A technician draws a hot-plug power supply out of a server by this handle, which also shows the module's state. Datum: front panel's face y 0 (forward is negative), handle's middle plane x 0, module underside z 0 (mm).

- Two 2.9 tapping screws come through the panel from behind at z 6.3 and 32.5, reaching 8.7 in.
- A 3 mm green and amber LED at z 26 stands 2.6 out of the panel, in a clip 5.2 across. Its light must be seen from the front and sides.
- A rating label on the panel, z 12.6–20.2, stays uncovered.
- The mains inlet's flange begins at x −5.4; the panel's flat face ends at x 4.4, where it starts to bend back.
- A cord strap 16 wide is wound round the grip, about 7 thick in front of it; nothing may pass y −45.
- The module is 40 high.
- Pull: 150 N forward at the grip.
- Indoor air, up to 65 °C.
- 200,000 a year.

Clear polycarbonate does both jobs: it carries the pull and takes the LED's light. The handle is an injection-moulded loop, 8.5 thick, that stands 34 out of the panel.

The bar is 6 deep. Taken as a simple beam 28 long, it sees 150 × 28 / 4 = 1,050 N·mm, about 22 MPa, well below the material's yield of some 60 MPa. Its straight part is long enough for the 16 mm strap.

Solid plastic 8.5 thick would sink and cool slowly, so the loop is cored out from the inlet's side to walls of about 2, thicker round the screws. The outline has 1° of draft each way from the middle plane.

The two feet leave 10.7 mm between them for the label. Each has a 2.4 hole, 10 deep, for its screw. The upper foot also has a pocket 5.5 wide and 3 deep over the LED, with 2 mm of plastic in front of the lens. How evenly the loop glows is to be tested.

CAD program (build123d, mm):

```python
"""Handle. Its middle plane is x = 0."""

from build123d import *

HANDLE_T = 8.5
HANDLE_LEN = 34
HANDLE_Z = (1.7, 36.5)
BAR_Y, ARM, HANDLE_WALL = (-33, -27), 7, 2
FOOT_Z = (11, 21.7)  # inner faces of the two feet
HANDLE_SCREWS = (6.3, 32.5)
LAMP_Z = 26
LAMP_HOLE = 4.4
FOOT_HOLES = [(z, 2.4, 10) for z in HANDLE_SCREWS] + [(LAMP_Z, LAMP_HOLE + 1.1, 3)]  # height, diameter, depth


def across(y):
    """Sketch plane (x, z) that looks toward the front."""
    return Plane.XZ.offset(-y)


(z0, z1), (y0, y1) = HANDLE_Z, BAR_Y
outside = [(1, z1), (5 - HANDLE_LEN, z1), (-HANDLE_LEN, z1 - 4), (-HANDLE_LEN, z1 - ARM), (y0, z1 - ARM - 1),
           (y0, z0 + ARM + 0.5), (-HANDLE_LEN, z0 + ARM - 0.5), (-HANDLE_LEN, z0 + 4), (4 - HANDLE_LEN, z0), (1, z0)]
inside = [(1, FOOT_Z[0]), (-10, FOOT_Z[0]), (-16, z0 + ARM - 0.3), (y1, z0 + ARM - 0.3), (y1, z1 - ARM), (-21, z1 - ARM), (-8, FOOT_Z[1]), (1, FOOT_Z[1])]
with BuildPart() as p:
    with BuildSketch(Plane.YZ) as loop:
        Polygon(*outside, *inside, align=None)
        fillet([v for v in loop.vertices() if v.X < 0], 1.2)
    extrude(amount=HANDLE_T / 2, taper=1)
    chamfer(p.faces().sort_by(Axis.X)[-1].edges(), 0.6)
    mirror(about=Plane.YZ)
    split(bisect_by=across(0))
    with BuildSketch(Plane.YZ.offset(-HANDLE_T / 2)):  # cored out from the inlet's side
        w, mid = HANDLE_WALL, (y0 + y1) / 2
        Polygon((-12, z1 - w), (5.7 - HANDLE_LEN, z1 - w), (mid - 0.9, z1 - 4.5), (mid - 0.9, z0 + 4.5), (5 - HANDLE_LEN, z0 + w), (-12, z0 + w),
                (-12, FOOT_Z[0] - 3), (-15.6, z0 + ARM - w - 0.3), (mid + 0.9, z0 + ARM - w - 0.3), (mid + 0.9, z1 - ARM + w), (-20.4, z1 - ARM + w),
                (-7.4, FOOT_Z[1] + w), (-5, FOOT_Z[1] + w), (-5, HANDLE_SCREWS[1] - 3.2), (-12, HANDLE_SCREWS[1] - 3.2), align=None)
    extrude(amount=HANDLE_T - w, taper=1, mode=Mode.SUBTRACT)
    for z, d, depth in FOOT_HOLES:
        with Locations(Pos(Z=z) * Rot(X=-90)):
            Hole(d / 2, depth)

result = p.part
```
